A hose conduit leaves a tray on top of a robot's elbow and passes through a guide further forward, on its way down to the forearm. Something has to hold that guide out in front.

- Heights are from the tray's top, lengths forward from the elbow's axis. The tray ends at 250 mm.
- Four holes for M5 screws in the tray, at 214 and 238 mm, 46 mm apart across.
- The guide's sole is 62 mm across and 24 mm long, centred at 378 mm, 45 mm up. Two M5 screws, 49 mm apart across, hold it from above.
- The conduit slides in the guide and pulls it with at most 76 N, mainly downward.
- It rides on a fast arm, in chips and mist.
- 300 robots a year, one in each.

A strip of sheet with two bends joins the two levels: flat on the tray, up at 31 degrees, flat again under the guide. It is 66 mm wide, 2 more than the guide on each side, and needs no welding.

The guide stands 128 mm beyond the tray's edge. If all 76 N pulled straight down, the strip at that edge would see 76 x 128 / (66 x 3² / 6) = 98 MPa. 5052-H32 yields at about 190, so 3 mm is enough. At 2 mm the same pull would give 221 MPa, and the strip would stay bent.

Fifty millimetres lie on the tray, under four screws, so a sideways tug cannot swivel it. Outline and holes are laser-cut flat before folding. M5 screws go through to lock nuts, and the strip is powder-coated.

The model, in build123d:

```python
"""Guide arm."""

import math
from functools import cache
from typing import NamedTuple
from build123d import *

PITCH = {3: 0.5, 4: 0.7, 5: 0.8, 6: 1, 8: 1.25, 10: 1.5, 12: 1.75, 16: 2, 20: 2.5}
TAP_DRILL = {3: 2.5, 4: 3.3, 5: 4.2, 6: 5, 8: 6.8, 10: 8.5, 12: 10.2, 16: 14, 20: 17.5}
CLEARANCE = {3: 3.4, 4: 4.5, 5: 5.5, 6: 6.6, 8: 9, 10: 11, 12: 13.5, 16: 18, 20: 22}
COUNTERBORE = {4: 8, 5: 10, 6: 11, 8: 15, 10: 18, 12: 20, 20: 40}
DRILL_POINT = 140
FLIP = Rot(180, 0, 0)


def top(z, x=0, y=0):
    return Plane((x, y, z), x_dir=(1, 0, 0), z_dir=(0, 0, 1))


def rise(run, angle):
    return run * math.tan(math.radians(angle))


class Holes(NamedTuple):
    """Holes at points of a face that looks out of the metal. kind: drill, flat, tap or ream; sink: a counterbore's diameter and depth."""
    face: Plane
    points: list
    d: float
    depth: float
    kind: str = "drill"
    sink: tuple = ()

    @property
    def drill_d(self):
        return {"tap": TAP_DRILL.get(self.d), "ream": round(self.d) - (0.2 if self.d < 13 else 0.5)}.get(self.kind, self.d)

    @property
    def drill_depth(self):
        return self.depth + {"tap": 2 * PITCH.get(self.d, 0), "ream": 1}.get(self.kind, 0)

    @property
    def places(self):
        return [self.face.location * Pos(*point) for point in self.points]

    def moved(self, place):
        return self._replace(face=Plane(place * self.face.location))

    def within(self, place):
        return self.moved(place.inverse())

    @property
    def mate(self):
        """Dowel holes as the piece that lies on the face has them."""
        return Holes(Plane(self.face.location * FLIP), [(x, -y) for x, y in self.points], self.d, self.depth + 0.5, self.kind)

    def reversed(self, thick):
        """Through holes as seen from the other side of a wall, as far as their counterbores."""
        return Holes(Plane(self.face.offset(-thick).location * FLIP), [(x, -y) for x, y in self.points], self.d, thick + 0.5 - (self.sink[1] if self.sink else 0))


class Bolts(NamedTuple):
    """Screws at points of a face: through grip (sunk by sink) into the piece below."""
    face: Plane
    points: list
    size: int
    length: int
    grip: float
    sink: float = 0

    @property
    def clear(self):
        return Holes(self.face, self.points, CLEARANCE[self.size], self.grip + 0.5, sink=(COUNTERBORE[self.size], self.sink) if self.sink else ())

    @property
    def tapped(self):
        engaged = self.length + self.sink - self.grip
        return Holes(self.face.offset(-self.grip), self.points, self.size, engaged + 2 * PITCH[self.size], "tap")

    @property
    def places(self):
        return [self.face.location * Pos(*point, -self.sink) for point in self.points]

    def passing(self, sheet):
        """Clear holes in a sheet below, where a nut takes the screw."""
        return Holes(self.face.offset(-self.grip), self.points, CLEARANCE[self.size], sheet)

    def moved(self, place):
        return self._replace(face=Plane(place * self.face.location))


@cache
def spun(points):
    """The solid that an outline of (r, z) gives about z."""
    with BuildPart() as solid:
        with BuildSketch(Plane.XZ):
            Polygon(*points, align=None)
        revolve(axis=Axis.Z)
    return solid.part


def drill(*sets):
    for holes in sets:
        r, core = holes.d / 2, holes.drill_d / 2
        tip = 0 if holes.kind == "flat" else rise(core, 90 - DRILL_POINT / 2)
        mouth = [(holes.sink[0] / 2, 0), (holes.sink[0] / 2, -holes.sink[1]), (r, -holes.sink[1])] if holes.sink else [(r, 0)]
        below = [(core, -holes.depth), (core, -holes.drill_depth)] if core < r else []
        tool = spun(((0, 0), *mouth, (r, -holes.depth), *below, (0, -holes.drill_depth - tip)))
        add([place * tool for place in holes.places], mode=Mode.SUBTRACT)


def folded(path, thick, y0, y1):
    """Sheet bent along path (x, z), which follows its underside; the inside radius is one thickness."""
    corners = [Vector(x, 0, z) for x, z in path]
    ways = [(b - a).normalized() for a, b in zip(corners, corners[1:])]
    ups = [Vector(-way.Z, 0, way.X) for way in ways]
    sides = []
    for lift in (0, thick):
        edges, last = [], corners[0] + ups[0] * lift
        for corner, w0, w1, u0, u1 in zip(corners[1:], ways, ways[1:], ups, ups[1:]):
            radius = 2 * thick if w1.dot(u0) > 0 else -thick
            centre = corner + (u0 + u1) * (radius / (1 + u0.dot(u1)))
            a, b, c = (centre - u * (radius - lift) for u in (u0, (u0 + u1).normalized(), u1))
            edges += [Edge.make_line(last, a), Edge.make_three_point_arc(a, b, c)]
            last = c
        sides += [*edges, Edge.make_line(last, corners[-1] + ups[-1] * lift)]
    ends = [Edge.make_line(corners[k], corners[k] + ups[k] * thick) for k in (0, -1)]
    return Solid.extrude(Pos(0, y0, 0) * Face(Wire.combine(sides + ends)[0]), (0, y1 - y0, 0))


TRAY_THICK = 3
CLAMP_SIZE = (62, 24, 52)
CLAMP_EYE = 28
CLAMP_SPAN = 49
CLAMP_BOLTS = Bolts(top(CLAMP_SIZE[2]), [(CLAMP_SPAN / 2, 0), (-CLAMP_SPAN / 2, 0)], 5, 60, CLAMP_SIZE[2])
GUIDE_HIGH = 2 * CLAMP_EYE
GUIDE_BOLTS = Bolts(top(GUIDE_HIGH), CLAMP_BOLTS.points, 5, 65, GUIDE_HIGH)
ARM_PATH = [(200, 0), (270, 0), (340, 42), (396, 42)]
GUIDE_ARM_SPAN = (-33, 33)
GUIDE_ARM_BOLTS = Bolts(top(TRAY_THICK), [(214, 23), (214, -23), (238, 23), (238, -23)], 5, 16, TRAY_THICK)
FRONT_CLAMP_AT = Pos(378, 0, ARM_PATH[-1][1] + TRAY_THICK) * Rot(0, 0, -90)
ARM_GUIDE_BOLTS = GUIDE_BOLTS._replace(length=70)
GUIDE_ARM_HOLES = [GUIDE_ARM_BOLTS.clear, ARM_GUIDE_BOLTS.passing(TRAY_THICK).moved(FRONT_CLAMP_AT)]

with BuildPart() as arm:
    add(folded(ARM_PATH, TRAY_THICK, *GUIDE_ARM_SPAN))
    drill(*GUIDE_ARM_HOLES)

result = arm.part
```
